- A wheel in the spring-driven train of a small automaton. It drives the next pinion eight times faster than itself.
- Heights are from the lower plate's upper face.
- Next pinion: 10 leaves of module 0.3, 20° involute, shifted by +0.4 module, 13.5 mm away. Its leaves stand from 0.2 to 2.2 mm.
- Own arbor: hardened steel with a seat of 2.025 mm, from 0.1 to 1.1 mm. A 2.8 mm shoulder lies above it.
- A turning barrel passes over the wheel at 1.4 mm.
- Greatest torque 22.5 N mm; speed about 52 rpm.
- Dry rooms; a drop of oil at the pivots.
- 200 a year.

Eight times ten leaves makes 80 teeth, and the pitch diameter is 24 mm. The pinion is shifted outward by 0.4 module, so the wheel is shifted inward by the same amount and the 13.5 mm distance stays as it is. Across the tips it measures 24.4 mm.

Only 1.4 mm is free between plate and barrel. The wheel is 0.8 mm thick and sits against the shoulder, which leaves 0.3 mm on each side. Its 2.0 mm bore is pressed on the seat.

Brass runs well against hardened steel, and the tooth load is small: 22.5 N mm at 12 mm is 1.9 N. The web is opened to two arms 1.3 mm wide, between a 5.2 mm hub and a rim 1.1 mm deep below the teeth. The arms see about 38 MPa.

A laser cuts the blank with its windows. The bore is reamed, and the teeth are hobbed from it so that they run true.

The model, in build123d:

```python
"""Second wheel. z = 0 is its underside, which lies 0.3 above the lower plate's upper face."""

import math
from build123d import *

def polar(radius, angle, centre=(0, 0)):
    return centre[0] + radius * math.cos(math.radians(angle)), centre[1] + radius * math.sin(math.radians(angle))


def cos(angle):
    return math.cos(math.radians(angle))


def tan(angle):
    return math.tan(math.radians(angle))


SECOND = (0.3, 80, 10)
SHIFT, BACKLASH = 0.4, 0.03
WHEEL_BORE = 2
WHEEL_T = 0.8
LOW = (Align.CENTER, Align.CENTER, Align.MIN)
CUT = Mode.SUBTRACT


def rod(d, z0, z1, *places, mode=Mode.ADD):
    with Locations(*[(*p, z0) for p in places or [(0, 0)]]):
        Cylinder(d / 2, z1 - z0, align=LOW, mode=mode)


def bore(d, z0, z1, *places):
    rod(d, z0, z1, *places, mode=CUT)


def gear_outline(module, teeth, shift=0.0):
    """Involute teeth of 20 degrees, one of them on +x."""
    pitch = module * teeth / 2
    base, root, tip = pitch * cos(20), pitch + module * (shift - 1.25), pitch + module * (shift + 1)

    def half(r):
        press = math.acos(min(base / r, 1))
        return math.degrees((math.pi / 2 + 2 * shift * tan(20) - BACKLASH / module) / teeth + tan(20) - math.radians(20) - math.tan(press) + press)

    low, edges = max(base, root), []
    flank = [low, (low + tip) / 2, tip]
    for k in range(teeth):
        mid = 360 * k / teeth
        up, down = [polar(r, mid - half(r)) for r in flank], [polar(r, mid + half(r)) for r in flank[::-1]]
        gap = [polar(root, mid + a) for a in (half(low), 180 / teeth, 360 / teeth - half(low))]
        edges += [Edge.make_three_point_arc(*up), Edge.make_three_point_arc(up[2], polar(tip, mid), down[0]), Edge.make_three_point_arc(*down), Edge.make_three_point_arc(*gap)]
        if low > root:
            edges += [Edge.make_line(polar(root, mid - half(low)), up[0]), Edge.make_line(down[2], gap[0])]
    return Face(Wire(edges))


def wheel(module, count):
    """Crossed out to two arms."""
    rim = module * (count / 2 - 1.65) - 1.1
    with BuildSketch() as windows:
        Circle(rim)
        Circle(2.6, mode=CUT)
        with PolarLocations(0, 2):
            Rectangle(2 * rim + 1, 1.3, mode=CUT)
        fillet(windows.vertices(), 0.8)
    outline = gear_outline(module, count, -SHIFT)
    with BuildPart() as part:
        extrude(outline, amount=WHEEL_T, dir=(0, 0, 1))
        extrude(windows.sketch, amount=WHEEL_T, mode=CUT)
        bore(WHEEL_BORE, 0, WHEEL_T)
    return part.part


result = wheel(*SECOND[:2])
```
